Pressing a 4 mm thick wafer fork onto its seat, and feeding it vacuum, is this part's job on a robot's hand. From the wrist's axis, x forward, the fork begins at x = 18 and the seat below runs from -6 to 74 mm, 75 mm wide. M3 screws go down at (26, ±18.5), (4, ±31.5) and (56, ±27). Keys must reach two M4 set screws at (0, ±23) and, through arcs from 19° to 71° either side of x at 22.5 mm radius, two screws further down. A 29 mm cap stands on the axis. An M3 hose barb comes in from above at x = 30, over a 2 mm port in the fork that is sealed by a 4 x 1.5 mm O-ring. The yearly number is 200.

The two rear screws lie behind the fork's root, so a flat plate would tip when they are tightened. The clamp therefore has a heel that stands on the seat behind the fork, while the front is cut 4 mm higher to lie on the fork. The heel ends at x = 17.8, 0.2 mm short of the fork.

It is a block of 6061, 80 x 75 x 13 mm, milled in two set-ups. The 9 mm over the fork make it stiff enough to spread the screw force, and deep enough for the barb's 4.5 mm thread above the O-ring's recess. That recess is 1.2 mm deep, so the 1.5 mm cord is squeezed by a fifth.

All screw heads are sunk. Two 4.5 mm holes and two arc slots pass the keys, so the fork can be levelled and turned with the clamp in place. A rear notch clears the cap by 0.5 mm, and the top edges are chamfered 0.8 mm.

CAD program (build123d, mm):

```python
"""Fork clamp."""

from build123d import *

PITCH = {2: 0.4, 3: 0.5, 4: 0.7, 5: 0.8, 6: 1}
CLEAR = {2: 2.4, 3: 3.4, 4: 4.5, 5: 5.5, 6: 6.6}
COUNTERBORE = {2: 4.4, 3: 6, 4: 8, 5: 10, 6: 11}
END_GAP = 0.2  # along x, between the heel and the fork's root
WRIST_PCD = 45
WRIST_SLOT_SPAN = 52
WRIST_CAP_D = 29
SEAT_X = (-6, 74)
SEAT_W = 75
SEAT_CUT = 5
CAP_NOTCH_R = WRIST_CAP_D / 2 + 0.5
TILT_AT = (0, 23)
FORK_T = 4
FORK_ROOT = 18
CLAMP_H = 13
CLAMP_EDGE = 0.8
HUB_BOLTS, FRONT_BOLT, VACUUM_X, KEY_SLOT_W = ((26, 18.5), (4, 31.5)), (56, 27), 30, 4
UP = (0, 0, 1)
DOWN = (0, 0, -1)
HANGING = (Align.CENTER, Align.CENTER, Align.MAX)


def both_sides(*points):
    return [(x, side * y) for x, y in points for side in (1, -1)]


def facing(points, way):
    """Places whose +Z points along way: out of a hole's mouth, or toward a screw's head."""
    return [Location(Plane(origin=p, z_dir=way)) for p in points]


def level(points, z, way=UP):
    return facing([(x, y, z) for x, y in points], way)


def holes(places, d, depth):
    with Locations(*places):
        Cylinder(d / 2, depth, align=HANGING, mode=Mode.SUBTRACT)


def counterbored(places, m, depth, head):
    holes(places, CLEAR[m], depth)
    holes(places, COUNTERBORE[m], head)


HAND_HOLES = both_sides(*HUB_BOLTS)
FRONT_HOLES = both_sides(FRONT_BOLT)
TILT_HOLES = both_sides(TILT_AT)
HEAD_ROOM = 3.2  # counterbore for an M3 head


def arc_slot(r, start, span, width):
    with BuildSketch() as slot:
        with BuildLine():
            arc = CenterArc((0, 0), r, start, span)
        SlotArc(arc, width)
    return slot.sketch


WRIST_SLOT_AZ = [45 - WRIST_SLOT_SPAN / 2 + 90 * k for k in range(4)]
KEY_SLOT_AZ = (WRIST_SLOT_AZ[0], WRIST_SLOT_AZ[-1])


def key_slots():
    """A key reaches the two front wrist screws through them at any heading; the other two lie open."""
    with BuildSketch() as slots:
        for start in KEY_SLOT_AZ:
            add(arc_slot(WRIST_PCD / 2, start, WRIST_SLOT_SPAN, KEY_SLOT_W))
    return slots.sketch


def clamp_outline():
    with BuildSketch() as outline:
        with Locations((SEAT_X[0], 0)):
            Rectangle(SEAT_X[1] - SEAT_X[0], SEAT_W, align=(Align.MIN, Align.CENTER))
        fillet(outline.vertices().group_by(Axis.X)[-1], 1)
        chamfer(outline.vertices().group_by(Axis.X)[0], SEAT_CUT)
        with Locations((-CAP_NOTCH_R, 0)):  # round the wrist cap
            SlotCenterToCenter(2 * CAP_NOTCH_R, 2 * CAP_NOTCH_R, mode=Mode.SUBTRACT)
    return outline.sketch


FRONT_HEAD, GLAND_D, GLAND_DEPTH, BARB_TAP, HEEL_X = 5.4, 7.2, 1.2, 4.5, FORK_ROOT - END_GAP

with BuildPart() as clamp:
    extrude(clamp_outline(), amount=CLAMP_H, dir=UP)
    chamfer(clamp.edges().group_by(Axis.Z)[-1], CLAMP_EDGE)
    with Locations((HEEL_X, 0, 0)):  # the clamp stands on this heel, behind the fork's root
        Box(SEAT_X[1], 2 * SEAT_W, FORK_T, align=(Align.MIN, Align.CENTER, Align.MIN), mode=Mode.SUBTRACT)
    counterbored(level(HAND_HOLES, CLAMP_H), 3, CLAMP_H, HEAD_ROOM)
    counterbored(level(FRONT_HOLES, CLAMP_H), 3, CLAMP_H, FRONT_HEAD)
    extrude(key_slots(), amount=CLAMP_H, dir=UP, mode=Mode.SUBTRACT)
    holes(level(TILT_HOLES, CLAMP_H), CLEAR[4], CLAMP_H)  # a key reaches the tilt screws
    holes(level([(VACUUM_X, 0)], CLAMP_H), 3, BARB_TAP)
    holes(level([(VACUUM_X, 0)], CLAMP_H), 3 - PITCH[3], CLAMP_H)
    holes(level([(VACUUM_X, 0)], FORK_T, DOWN), GLAND_D, GLAND_DEPTH)  # for the O-ring

result = clamp.part
```
